A rover's line sensors must look from 3 to 6 mm over a smooth floor, yet on the lawn nothing may hang lower than 25 mm. Design the hinged skid that carries them, set by hand. Datum: axle height, midway between the axles, y rearward, floor at z -60.

The tub is 80 mm wide, its belly at z -22.5. Shoulder screws (4 mm, 2 long) on both flanks at y -94, z -16.5 are the pivots; an M3 thumb screw sits on the right at y -2.6, z -13.3, on a pad 0.3 mm proud. A belly pocket, 44 mm wide, runs from y -28.5 to 11, up to z -12.5. The sensor board (42 x 26 mm) has M3 holes at x ±17, y -23, and five 7 mm sensors at 8 mm pitch along y -6.5, reaching 6 mm below it. Its lead leaves to the left at y -17. Grounding presses with 67 N. One a year.

A skid that trails from front pivots rides up over a sill when driving forward, if its thumb screw is left loose. It is one sheet, 1.5 mm thick: a floor that lies flush on the belly when shut, so a stone presses it on the tub, and two flanges with ears for the shoulder screws. The underside then stands 36 mm over the ground.

On the right, a curved band at 91.5 mm from the pivot has a slot of 3.4 mm for the thumb screw. The slot's end stops the swing at 22°. There the heel runs 0.4 mm over the floor, or about 0.2 with the slot's play taken up. The heel is bent up by 50°, so let down it still rises at 28° behind and doesn't dig in when reversing on a smooth floor. It is 40 mm wide and fits the pocket. Let down, its end is only 4.3 mm up, and a higher sill met in reverse catches it and forces the skid down: shut the skid before backing over one.

The sensors look through a window of 40 x 7.8 mm, and two 4.2 mm holes take clinched standoffs for the board, 7 mm high from the skid's underside. Let down to the stop, the sensors' tilted faces then stand 3.4 to 6 mm over the floor. The left flange ends at y -26, ahead of the lead. 5052 bends at one thickness; black anodising protects it in wet grass.

CAD program (build123d, mm):

```python
"""Stirrup. Carries the line sensors' board on its back and guards it; the sensors look through its window. Origin at axle height, midway between the axles"""

import math
from build123d import *

M2, M2_5, M3, M4 = 2, 2.5, 3, 4
CLEAR = {M2: 2.4, M2_5: 2.9, M3: 3.4, M4: 4.5}
CLINCH_HOLE = 4.2
SHEET = 1.5
TUB_W = 80
TUB_BOTTOM = -22.5
NOSE_BOTTOM = TUB_BOTTOM - SHEET
STIRRUP_PIVOT, STIRRUP_L, STIRRUP_SWING, STIRRUP_PLAY = (-94, -16.5), 96, 22, 0.3
STIRRUP_FRONT, EAR_R, EAR_END, HEEL_W, HEEL_L, HEEL_RISE = -88, 4.5, -26, 40, 9, 50
HEEL_Y, QUADRANT_R, CLAMP_ANGLE = STIRRUP_PIVOT[0] + STIRRUP_L, STIRRUP_L - EAR_R, 2
SHOULDER_D = 4
LINE_Y = -14
LINE_SENSOR_Y = -6.5
LINE_SENSOR_PITCH = 8
LINE_SENSOR_W = 7
LINE_HOLES = [(s * 17, 9) for s in (1, -1)]


def polar(radius, angle, start=(0, 0)):
    return start[0] + radius * math.cos(math.radians(angle)), start[1] + radius * math.sin(math.radians(angle))


def bent_section(plane, line, thickness=SHEET):
    """Sheet that lies to the left of the line, bent with an inside radius of one thickness."""
    points = [Vector(*p) for p in line]
    ways = [(b - a).normalized() for a, b in zip(points, points[1:])]
    lefts = [Vector(-w.Y, w.X) for w in ways]
    inner = [p + (a + b) * thickness / (1 + a.dot(b)) for p, a, b in zip(points, lefts[:1] + lefts, lefts + lefts[-1:])]
    with BuildSketch(plane) as section:
        Polygon(*points, *inner[::-1], align=None)
        for k in range(1, len(points) - 1):
            radii = (2, 1) if ways[k - 1].cross(ways[k]).Z > 0 else (1, 2)
            for corner, radius in zip((points[k], inner[k]), radii):
                fillet(section.vertices().sort_by_distance(corner)[0], radius * thickness)
    return section.sketch


LINE_STANDOFFS = [(x, LINE_Y - y) for x, y in LINE_HOLES]


def quadrant_arc(start, end, width):
    """A band with round ends about the stirrup's pivot."""
    at = lambda aside, angle: polar(QUADRANT_R + aside, angle, STIRRUP_PIVOT)
    with BuildSketch() as band:
        with BuildLine():
            for s, angle in ((-1, start), (1, end)):
                ThreePointArc(*[at(s * width / 2, a) for a in (start, (start + end) / 2, end)])
                ThreePointArc(at(-width / 2, angle), polar(width / 2, angle + 90 * s, at(0, angle)), at(width / 2, angle))
        make_face()
    return band.sketch


half, ear_top, bend = TUB_W / 2 + STIRRUP_PLAY + SHEET, STIRRUP_PIVOT[1] + EAR_R, 2 * SHEET
knee = (HEEL_Y + bend * math.tan(math.radians(HEEL_RISE / 2)), NOSE_BOTTOM)
with BuildPart() as stirrup:
    extrude(bent_section(Plane.XZ.offset(-HEEL_Y), [(-half, ear_top), (-half, NOSE_BOTTOM), (half, NOSE_BOTTOM), (half, ear_top)]), amount=HEEL_Y - STIRRUP_FRONT, dir=(0, -1, 0))
    # the left flange stops short of the lead
    with Locations((half - bend, EAR_END, NOSE_BOTTOM)):
        Box(bend, HEEL_Y - EAR_END, ear_top - NOSE_BOTTOM, align=Align.MIN, mode=Mode.SUBTRACT)
    extrude(bent_section(Plane.YZ, [(HEEL_Y - bend, NOSE_BOTTOM), knee, polar(HEEL_L, HEEL_RISE, knee)]), amount=HEEL_W / 2, both=True)
    # two ears for the pivots, and on the right a quadrant whose slot ends the swing
    for x in (half - SHEET, -half):
        with BuildSketch(Plane.YZ.offset(x)):
            with Locations(STIRRUP_PIVOT):
                Circle(EAR_R)
                Rectangle(STIRRUP_FRONT - STIRRUP_PIVOT[0], 2 * EAR_R, align=(Align.MIN, Align.CENTER))
                Circle(SHOULDER_D / 2 + 0.1, mode=Mode.SUBTRACT)
        extrude(amount=SHEET)
    for start, width, mode in ((0, 2 * EAR_R, Mode.ADD), (CLAMP_ANGLE, CLEAR[M3], Mode.SUBTRACT)):
        extrude(Plane.YZ.offset(-half) * quadrant_arc(start, CLAMP_ANGLE + STIRRUP_SWING, width), amount=SHEET, dir=(1, 0, 0), mode=mode)
    with BuildSketch(Plane.XY.offset(NOSE_BOTTOM)):
        with Locations((0, LINE_SENSOR_Y)):
            RectangleRounded(4 * LINE_SENSOR_PITCH + LINE_SENSOR_W + 1, LINE_SENSOR_W + 0.8, 0.5)
        with Locations(*LINE_STANDOFFS):
            Circle(CLINCH_HOLE / 2)
    extrude(amount=SHEET, mode=Mode.SUBTRACT)

result = stirrup.part
```
